A rear wheel of a toy truck is fixed to this hub and turns freely with it in the chassis, and a child can unscrew the wheel from it. Datum: z along the axis from the hub's outer end, negative towards the truck, in mm.

- The wheel has a hexagon socket 12.2 across flats, z −7 to 0, then a 1.6 web with an 8.4 hole.
- A plastic screw of 8 diameter, 6 root and 2.5 pitch clamps the web to the hub. It reaches to z −8.4.
- The ABS chassis closes round the hub in two halves: a 14.4 bore from z −7.4 inwards, and a 17 groove from z −14.5 to −16.4.
- Load: up to 4 N from the wheel, and a child's pull outwards.
- Two per truck, 200,000 a year.

The hub must turn with the wheel, run in the chassis and not pull out. Acetal runs well in ABS without grease, and one moulding does all three jobs.

Outside is a hexagon, 12 mm across flats, that fits the wheel's socket. Its shoulder lies at z −7.2, just beyond the socket's end, so the screw clamps the wheel's web on the hub's end face. Next comes a journal of about 14.2 mm in the 14.4 mm bore. A flange of 16.6 × 1.4 mm at the inner end runs in the groove and takes the pull.

The nut inside is three short ridges round the 8.4 mm bore. Straight cores meet in them, so the mould needs no unscrewing. From the back the journal is cored to 10.6 mm, which leaves an even wall of about 1.8 mm. A flat on the flange, 0.6 mm deep, keeps the gate's mark off the groove.

The part in FreeCAD (millimetres):

```python
"""Stub axle. A rear wheel's hub; its flange runs in a groove between the chassis halves."""

from math import cos, radians, sin, tan
import FreeCAD as App
import Part
from FreeCAD import Vector

FINE = 0.5
THIN = 1.6
PLAY = 0.2
GATE_SINK = 0.6  # a gate lies so far clear of a face that runs or seats, which leaves room for its vestige
THREAD_ROOT = 6
PITCH = 2.5
SCREW_HOLE = 8.4
NUT_DEPTH = 2.2
NUT_SPAN = (-2.9, 0.5)
NUT_ARC = 110
SLEEVE_AF = 12
SOCKET_L = 7
STUB_D, STUB_FLANGE, STUB_L, STUB_CORE = 14.2, (16.6, 1.4), 16.1, 10.6  # the rear wheels' hubs
STUB_FLAT = STUB_FLANGE[0] / 2 - GATE_SINK  # a flat on the flange takes the gate

Z_AXIS = Vector(0, 0, 1)


def post(d, span):
    """A drafted round post; it narrows towards the span's end."""
    z0, z1 = span
    end_radius = d / 2 - (z1 - z0) * tan(radians(FINE))
    return Part.makeCone(d / 2, end_radius, z1 - z0, Vector(0, 0, z0))


def hexagon(af, z):
    """The corners of a level hexagon, the first one repeated at the end."""
    r = af / 2 / cos(radians(30))
    corners = [Vector(r * cos(radians(60 * k)), r * sin(radians(60 * k)), z) for k in range(6)]
    return corners + corners[:1]


def drafted_hexagon(af, span):
    """A drafted hexagonal prism; it narrows towards the span's end."""
    z0, z1 = span
    low = hexagon(af, z0)
    high = hexagon(af - 2 * (z1 - z0) * tan(radians(FINE)), z1)
    outlines = [low, high] + [[low[k], low[k + 1], high[k + 1], high[k], low[k]] for k in range(6)]
    return Part.Solid(Part.Shell([Part.Face(Part.makePolygon(points)) for points in outlines]))


def helix(radii, slack, turns):
    """Part of a right-hand thread's groove, less slack on each flank."""
    half = [0.45 + (r - THREAD_ROOT / 2) * tan(radians(30)) - slack for r in radii]
    path = Part.Wire(Part.makeHelix(PITCH, PITCH * turns, radii[0]))
    profile = Part.makePolygon([
        Vector(radii[0], 0, -half[0]),
        Vector(radii[1], 0, -half[1]),
        Vector(radii[1], 0, half[1]),
        Vector(radii[0], 0, half[0]),
        Vector(radii[0], 0, -half[0]),
    ])
    return path.makePipeShell([profile], True, True)


def nut_ridges(arc=NUT_ARC):
    """A nut that straight cores can form; its first ridge lies at +x on z = 0."""
    ridge = (
        helix((THREAD_ROOT / 2 + 0.15, SCREW_HOLE / 2 + 0.3), 0.13, arc / 360)
        .rotated(Vector(), Z_AXIS, -arc / 2)
        .translated(Vector(0, 0, -PITCH * arc / 720))
    )
    window = Part.makeBox(12, 12, NUT_SPAN[1] - NUT_SPAN[0], Vector(-6, -6, NUT_SPAN[0]))
    return [
        ridge.rotated(Vector(), Z_AXIS, -120 * k).translated(Vector(0, 0, -k * PITCH / 3)).common(window)
        for k in range(3)
    ]


(flange_d, flange_t), shoulder = STUB_FLANGE, -SOCKET_L - PLAY
sleeve = drafted_hexagon(SLEEVE_AF, (shoulder, 0))
base = Vector(0, 0, -STUB_L)
flange = Part.makeCylinder(flange_d / 2, flange_t, base)
bore = Part.makeCylinder(SCREW_HOLE / 2, STUB_L, base)
flat = Part.makeBox(
    flange_d - STUB_FLAT, 2 * flange_d, STUB_L + shoulder, Vector(STUB_FLAT, -flange_d, -STUB_L)
)

stub = (
    sleeve.fuse(post(STUB_D + 0.05, (-STUB_L, shoulder)))
    .fuse(flange)
    .cut(bore)
    .cut(post(STUB_CORE, (-STUB_L, shoulder - THIN)))
    .cut(flat)
    .removeSplitter()
)
for ridge in nut_ridges():
    stub = stub.fuse(ridge.translated(Vector(0, 0, -NUT_DEPTH)))

result = stub.removeSplitter()
Part.show(result)
```
